Design the former for a valve coil: 2,200 turns of 0.2 mm enamelled copper wire, run at up to 0.185 A from 24 V.

Heights are from the steel ring it stands on, along the coil's axis. It slips over a steel tube, 15 mm outside, and inside a steel can of 28 mm bore. A steel plate, 4 mm thick, lies across the top at 26 mm. The plate has a notch 10.6 mm wide, running outwards from 10.1 mm off the axis, and that is the only way out for the wires.

Two solder pins, 1 mm thick and 6 mm long, stand in the notch 12 mm from the axis and 3 mm apart, with their tops at 31.3 mm. The wire's start and end go to them and must not touch can or plate. The coil may not turn, or it would tear its leads.

Held fully open in warm air, the coil may reach about 115 °C. Yearly quantity is 4,000.

Every tenth of a millimetre of plastic here takes room from copper, so the walls are thin. The barrel is 17.2 mm outside and just under 1 mm thick, and the end flanges are 1.1 mm at the barrel.

That leaves a space 23.6 mm long and 5.1 mm deep, if the winding stops at 27.4 mm. The copper fills 2,200 × 0.0314 ÷ 120 = 57% of it, which ordinary winding reaches.

PBT with 30% glass is moulded at this thickness and keeps its shape at 115 °C. The bore narrows from both ends to 15.3 mm in the middle, so two cores can draw out. The 27.7 mm flanges clear the can, and the 25.8 mm length leaves 0.2 mm under the plate, so the plate closes on steel.

A lug, 10 mm wide and 1.8 mm high, rises into the notch. It stops the coil from turning and gives the moulded-in pins 2.3 mm of grip. Two 1 mm slots through flange and lug lead the wire ends up to the pins, away from the steel.

The model, in build123d:

```python
"""Bobbin."""

from math import radians, tan
from build123d import *

DRAFT = 0.5
SLOPE = tan(radians(DRAFT))
GUIDE_D = 15
CAN_BORE = 28
CAN_L = 26
BOBBIN_D = CAN_BORE - 0.3
BOBBIN_BORE = GUIDE_D + 0.3
BOBBIN_L = CAN_L - 0.2
BOBBIN_T = 1.1
BARREL_D = 17.2
LUG_W = 10
LUG_R = 10.4
LUG_H = 1.8
LEAD_SPAN = 6.6
LEAD_SLOT = 1
PIN_D, PIN_L, PIN_Z = 1, 6, BOBBIN_L - 0.5
COIL_PINS = [(x, 12) for x in (-1.5, 1.5)]
UP = (Align.CENTER, Align.CENTER, Align.MIN)


def half_section(*corners):
    """Half section of a round piece, from (diameter, z) corners."""
    with BuildSketch(Plane.XZ) as section:
        with BuildLine():
            Polyline([(d / 2, z) for d, z in corners], close=True)
        make_face()
    return section.sketch


def lead_slots():
    """They take the wire's start and end through flange and lug to the pins, clear of can and yoke."""
    with BuildPart() as slots:
        with Locations((0, BARREL_D / 2 - 0.4, BOBBIN_L - BOBBIN_T)), GridLocations(LEAD_SPAN, 0, 2, 1):
            Box(LEAD_SLOT, (BOBBIN_D - BARREL_D) / 2 + 1, BOBBIN_T + LUG_H, align=(Align.CENTER, Align.MIN, Align.MIN))
    return slots.part


rim = BOBBIN_T - 0.1
with BuildPart() as bobbin:
    revolve(half_section((BOBBIN_BORE + BOBBIN_L * SLOPE, 0), (BOBBIN_D, 0), (BOBBIN_D, rim), (BARREL_D, BOBBIN_T), (BARREL_D, BOBBIN_L - BOBBIN_T),
                         (BOBBIN_D, BOBBIN_L - rim), (BOBBIN_D, BOBBIN_L), (BOBBIN_BORE + BOBBIN_L * SLOPE, BOBBIN_L), (BOBBIN_BORE, BOBBIN_L / 2)))
    with BuildSketch(Plane.XY.offset(BOBBIN_L)):  # the lug carries the pins and keys into the yoke plate
        with Locations((0, LUG_R)):
            Rectangle(LUG_W, BOBBIN_D, align=(Align.CENTER, Align.MIN))
        Circle(BOBBIN_D / 2, mode=Mode.INTERSECT)
    extrude(amount=LUG_H)
    add(lead_slots(), mode=Mode.SUBTRACT)
    with Locations([(x, y, PIN_Z) for x, y in COIL_PINS]):
        Cylinder(PIN_D / 2, PIN_L, align=UP, mode=Mode.SUBTRACT)

result = bobbin.part
```
